The carrying handle of a tool box turns on the ends of its trays, and this part is the bearing at each of those pivots. The handle's leg is 2 mm thick, about 2.14 mm once painted, with an eye of about 6.2 mm. It must swing freely after a 4 mm rivet with an 8.5 mm head has been set hard through the joint.

The pivot stands on a raised boss, 10 mm across, on the tray's end. Nearby, a lid's side plate moves, its outer face up to 1.6 mm off the boss, and the handle must not rub on it. Allow 175 N across the pivot. It will be greased once, at assembly, and has to resist damp. The box takes eight, so 400,000 a year.

The rivet has to clamp something other than the handle, so the bush carries the setting force from its head to the boss and the leg turns on the outside.

A 6 mm spigot fits the eye with about 0.2 mm of clearance. At its foot a flange, 10 mm across to match the boss, lifts the leg 2 mm off it, which keeps the leg at least 0.4 mm clear of the lid's side plate even when pushed right in. Overall length is 4.5 mm: 2 mm of flange, 2 mm of leg and 0.5 mm of play, of which about 0.35 mm is left after painting. The 8.5 mm rivet head then retains the eye.

The bore is 4.1 mm for the 4 mm rivet. At 400,000 a year, cold heading from C10C wire wastes far less steel than turning a 10 mm bar down to 6 mm. The bore is sunk from both ends and its web pierced. Tumbling and zinc plating finish it.

The part in CadQuery (millimetres):

```python
"""Handle bush. The flange stands on z = 0."""

import cadquery as cq

SHOULDER_D = 6
SLEEVE_BORE = 4.1
FLANGE_D, FLANGE_T, HANDLE_PLAY = 10, 2, 0.5  # a flanged bush keeps the handle clear of the lid's cheek
TUBE_WALL = 1
FLAT_T = 2 * TUBE_WALL
BUSH_L = FLANGE_T + FLAT_T + HANDLE_PLAY


def make_ring(outer, bore, length):
    return cq.Workplane("XY").circle(outer / 2).circle(bore / 2).extrude(length)


bush = make_ring(FLANGE_D, SLEEVE_BORE, FLANGE_T).union(make_ring(SHOULDER_D, SLEEVE_BORE, BUSH_L))

result = bush
```
